- **Job:** carry gas round a right angle between the two ports of a small vacuum elbow.
- **Datum:** the point where the two port axes cross, at 90 degrees.
- **Neighbours:** a 304 stainless flange stub on each axis, ending on a plane 42.3 mm from the datum and square to the axis. Each stub is 26.9 mm outside at that plane, 24.4 mm in its finished bore and 12.7 mm long.
- **Flow:** at least 10 l/s of air in molecular flow through this part and both stubs.
- **Pressure:** vacuum inside with 1 bar outside; up to 1.5 bar absolute inside when vented; helium leak below 1e-9 mbar l/s.
- **Environment:** air, nitrogen, argon, water vapour; bakes at 200 °C.
- **Cleaning:** brushed through, so no steps or pockets at the joints. Tools reach the joints from the ports.
- **Quantity:** 5,000 a year.

The ends lie 42.3 mm from the axes' crossing, so the centre-line radius must be smaller than that if the welds are to sit in straight tube. I choose 37 mm, which leaves 5.3 mm of straight at each end.

The part is annealed 304 tube, 26.9 × 1.5 mm, drawn cold over a mandrel. It matches the stubs outside and welds to them without filler. The outer side stretches by 13.45 / 37 = 36% and thins to about 1.1 mm. At 1.5 bar that wall sees about 0.15 × 12 / 1.1 = 1.6 MPa.

The bore is 23.9 mm. With the stubs the path is 94.1 mm, giving 12.1 × 2.39³ / (9.41 + 1.33 × 2.39) = 13 l/s.

Each end is opened to the stub's 24.4 mm for 3 mm, so the root can be ground past the seam. A 2.3 mm taper then leads down to the tube's bore without a step.

The model, in build123d:

```python
"""Bend. Quarter ring of tube about z, from +x to +y, with a short straight on each end, bored to match the stub.

The origin is the centre of the ring; the port axes cross at (BEND_R, BEND_R, 0).
"""

from build123d import *

TUBE_D = 26.9
WALL = 1.5  # drawn even and round, though the bend's outer side thins to about 1.1
BEND_R = 37  # centre line
BEND_ANGLE = 90
LEG = 55
BORE_D = TUBE_D - 2 * WALL
STUB_L = 12.7
TANGENT_L = LEG - BEND_R - STUB_L  # straight left on each end of the bend
PORT_D = 24.4  # ground through stub and weld root; 25 would leave this tube too little wall
SIZED_L = 3  # the port's bore goes so far into the bend, then tapers down to the tube's

with BuildPart() as bend:
    with BuildSketch(Plane.XZ):
        with Locations((BEND_R, 0)):
            Circle(TUBE_D / 2)
            Circle(BORE_D / 2, mode=Mode.SUBTRACT)
    revolve(axis=Axis.Z, revolution_arc=BEND_ANGLE)
    for end in bend.faces().filter_by(GeomType.PLANE):
        extrude(end, TANGENT_L)
        with Locations(Plane(end).offset(TANGENT_L - SIZED_L)):
            Cylinder(PORT_D / 2, SIZED_L, align=(Align.CENTER, Align.CENTER, Align.MIN), mode=Mode.SUBTRACT)
            Cone(BORE_D / 2, PORT_D / 2, TANGENT_L - SIZED_L,
                 align=(Align.CENTER, Align.CENTER, Align.MAX), mode=Mode.SUBTRACT)

result = bend.part
```
